- Closes the chamber of a benchtop centrifuge; staff must see the rotor through it. It must hold fragments of a broken rotor.
- Datum: rotor axis and the closed lid's underside; y points back.
- Seal: sponge ridge at radius 190.8 mm, on a rim 3 mm below the underside, squeezed from 4.5 to 3 mm; pushes up with about 54 N.
- Back: hinge block on top, from y = 167; M4 screws from below at x = ±16 and ±48, y = 178, heads 2.2 mm high.
- Front: handle and striker on top, from y = −168; M4 screws at x = ±20.5, y = −180. Handle pull: 100 N.
- Centre: air inlets that stop a finger, under an 81 mm cap. Its hooks catch at radius 25 mm, 4.75 mm below its feet.
- Room: 72 mm above the underside; tubes 5 mm below.
- Wiped with 70% ethanol. 2,000 a year.

The lid is held only at front and back, while the seal pushes up all round. As an evenly loaded beam, a flat 4.5 mm sheet would bow 5 × 54 × 360³ / (384 × 2,300 × 3,040) = 4.7 mm, more than the seal's 1.5 mm of squeeze. So the middle rises as a dome, 44 mm above a flat brim that presses the seal and carries hinge and handle.

Polycarbonate is clear and tough. It is moulded in a polished tool with an even 4.5 mm wall. Whether that wall holds a broken rotor is to be tested, as is ethanol near the screws.

A well in the crown lets the cap lie below the dome's top. Four curved slots in its floor, 6 mm wide, let air in but no finger, and their outer edges hold the cap's hooks.

Under the hinge screws, 0.5 mm recesses raise the heads from 0.8 to 1.3 mm above the rim.

The model, in CadQuery:

```python
"""Lid. z = 0 is the bench, 178 mm below the closed lid's underside."""

from math import cos, radians, sin, tan
import cadquery as cq

CLEAR = {2.5: 2.9, 3: 3.4, 4: 4.5, 5: 5.5}


def pair(x, y):
    return [(-x, y), (x, y)]


LID_R, LID_Z, LID_T, INLET_R, WELL_Z = 200, 178, 4.5, 25, 209
LID_LINE = [(0, WELL_Z + LID_T / 2), (43, WELL_Z + LID_T / 2), (56, 224.5), (83, 224.5), (108, 221), (154, LID_Z + LID_T / 2), (LID_R, LID_Z + LID_T / 2)]
INLET_W, INLET_ARC = 6, 48  # four slots under the cap let air in, and no finger
BLOCK_SCREWS, BLOCK_SEAT = pair(16, 178) + pair(48, 178), LID_Z + 0.5
HANDLE_SCREWS = pair(20.5, -180)


def strip(points, t, *radii):
    """The section of a wall of thickness t along a centre line whose corners have these radii."""
    points = [cq.Vector(*p) for p in points]

    def left(way):
        return cq.Vector(-way.y, way.x) * (t / 2)

    here = points[0] - left((points[1] - points[0]).normalized())
    section = cq.Workplane("XZ").moveTo(here.x, here.y)
    # out along one side of the centre line, back along the other
    for line, bends in ((points, radii), (points[::-1], radii[::-1])):
        ways = [(b - a).normalized() for a, b in zip(line, line[1:])]
        here = line[0] + left(ways[0])
        section = section.lineTo(here.x, here.y)
        for k, r in enumerate(bends):
            reach = r * tan(ways[k].getAngle(ways[k + 1]) / 2)
            start = line[k + 1] - ways[k] * reach + left(ways[k])
            end = line[k + 1] + ways[k + 1] * reach + left(ways[k + 1])
            section = section.lineTo(start.x, start.y).tangentArcPoint((end.x, end.y), relative=False)
        here = line[-1] + left(ways[-1])
        section = section.lineTo(here.x, here.y)
    return section.close()


def polar(r, angle):
    return (r * cos(radians(angle)), r * sin(radians(angle)))


def holes(places, d, depth=400):
    """Holes from the XY plane, along its normal."""
    return cq.Workplane("XY").pushPoints(places).circle(d / 2).extrude(depth)


lid = strip(LID_LINE, LID_T, 8, 14, 120, 24, 7).revolve(360, (0, 0, 0), (0, 1, 0))
lid = lid.edges("%CIRCLE").edges(cq.selectors.RadiusNthSelector(-1)).chamfer(0.8)

inlet = (
    cq.Workplane("XY", origin=(0, 0, WELL_Z))
    .moveTo(*polar(INLET_R, -INLET_ARC / 2))
    .threePointArc((INLET_R, 0), polar(INLET_R, INLET_ARC / 2))
    .tangentArcPoint(polar(INLET_R - INLET_W, INLET_ARC / 2), relative=False)
    .threePointArc((INLET_R - INLET_W, 0), polar(INLET_R - INLET_W, -INLET_ARC / 2))
    .tangentArcPoint(polar(INLET_R, -INLET_ARC / 2), relative=False)
    .close()
    .extrude(LID_T)
)
for angle in range(0, 360, 90):
    lid = lid.cut(inlet.rotate((0, 0, 0), (0, 0, 1), angle))

lid = lid.cut(holes(BLOCK_SCREWS + HANDLE_SCREWS, CLEAR[4] + 0.3))
lid = lid.cut(holes(BLOCK_SCREWS, 8.5, depth=BLOCK_SEAT))

result = lid
```
